- Job: stop spray and slurry that fly back along the side wall of a wet stone-cutting machine, at the point where the wall's lining ends.
- Datum: inner face of the wall, end of the lining, floor.
- The lining runs from 945 to 1,805 mm above the floor. The wall itself ends at 1,635 mm; above that the lining stands free. Behind it the wall is bare.
- Fixing: two M6 threads in the wall, 52 mm behind the end of the lining, at 1,165 and 1,585 mm.
- A saddle passes overhead; its underside is at 1,825 mm. Its side passes above the wall, 25 mm beyond the plane of the wall's inner face.
- The cutting head, with its largest saw, stays at least 75 mm ahead of the end of the lining until the machine meets its end buffer, and at least 25 mm with the buffer pressed home.
- It should reach at least 230 mm in from the wall.
- Load: a stray water jet, about 13 N. Always wet, with abrasive grit.
- 60 a year; the same piece must serve left and right walls.

The piece stands in dirty water all its life, so I use 2 mm stainless 304, passivated. It is cut by laser and folded twice, which needs no tooling at 60 a year.

The main face stands 2 mm behind the end of the lining and reaches 260 mm in from the wall. It is 860 mm high, from 945 to 1,805 mm, so it continues the height of the lining and passes 20 mm under the saddle.

A 90 mm flange lies on the bare wall behind the face and takes both screws through 6.6 mm holes. Its upper 170 mm stands free above the wall, 25 mm clear of the saddle's side. The free edge is folded back by 30 mm. That stiffens the edge, which would otherwise be a plain 2 mm sheet, and turns the cut edge away from anyone cleaning inside.

The holes lie symmetrically about mid-height. Turned upside down, the same piece fits the opposite wall.

The model, in CadQuery:

```python
"""Baffle, as it stands on the right wall. x runs from the machine's middle (the wall's inner face is at 2320),
y from the machine's front to its rear (the lining ends at 4038), and z up from the floor."""

import cadquery as cq

CLEARANCE = {4: 4.5, 5: 5.5, 6: 6.6, 8: 9, 10: 11, 12: 13.5, 16: 17.5}
FRAME_Y0 = 760
WALL_X0 = 2320
SPLASH_Z, SPLASH_L, SPLASH_T, BAFFLE_X = (945, 1805), 1640, 2, 2060


def spaced(count, pitch, middle=0):
    return [middle + (k - (count - 1) / 2) * pitch for k in range(count)]


def bend_radius(t):
    return t if t < 3 else 1.5 * t


x, y = WALL_X0, FRAME_Y0 + 2 * SPLASH_L

baffle = (
    cq.Workplane("XY", origin=(0, 0, SPLASH_Z[0]))
    .polyline([
        (BAFFLE_X, y + 30),
        (BAFFLE_X, y),
        (x, y),
        (x, y + 90),
        (x - SPLASH_T, y + 90),
        (x - SPLASH_T, y + SPLASH_T),
        (BAFFLE_X + SPLASH_T, y + SPLASH_T),
        (BAFFLE_X + SPLASH_T, y + 30),
    ])
    .close()
    .extrude(SPLASH_Z[1] - SPLASH_Z[0])
)

# Bends: inside corners, then outside corners
baffle = (
    baffle.edges("|Z")
    .filter(lambda e: abs(e.Center().y - (y + SPLASH_T)) < 1e-3)
    .fillet(bend_radius(SPLASH_T))
)
baffle = (
    baffle.edges("|Z")
    .filter(lambda e: abs(e.Center().y - y) < 1e-3)
    .fillet(bend_radius(SPLASH_T) + SPLASH_T)
)

# Clearance holes for the M6 screws into the wall
screw_holes = (
    cq.Workplane("YZ", origin=(WALL_X0, 0, 0))
    .pushPoints([(y + 50, z) for z in spaced(2, 420, sum(SPLASH_Z) / 2)])
    .circle(CLEARANCE[6] / 2)
    .extrude(-SPLASH_T)
)

result = baffle.cut(screw_holes)
```
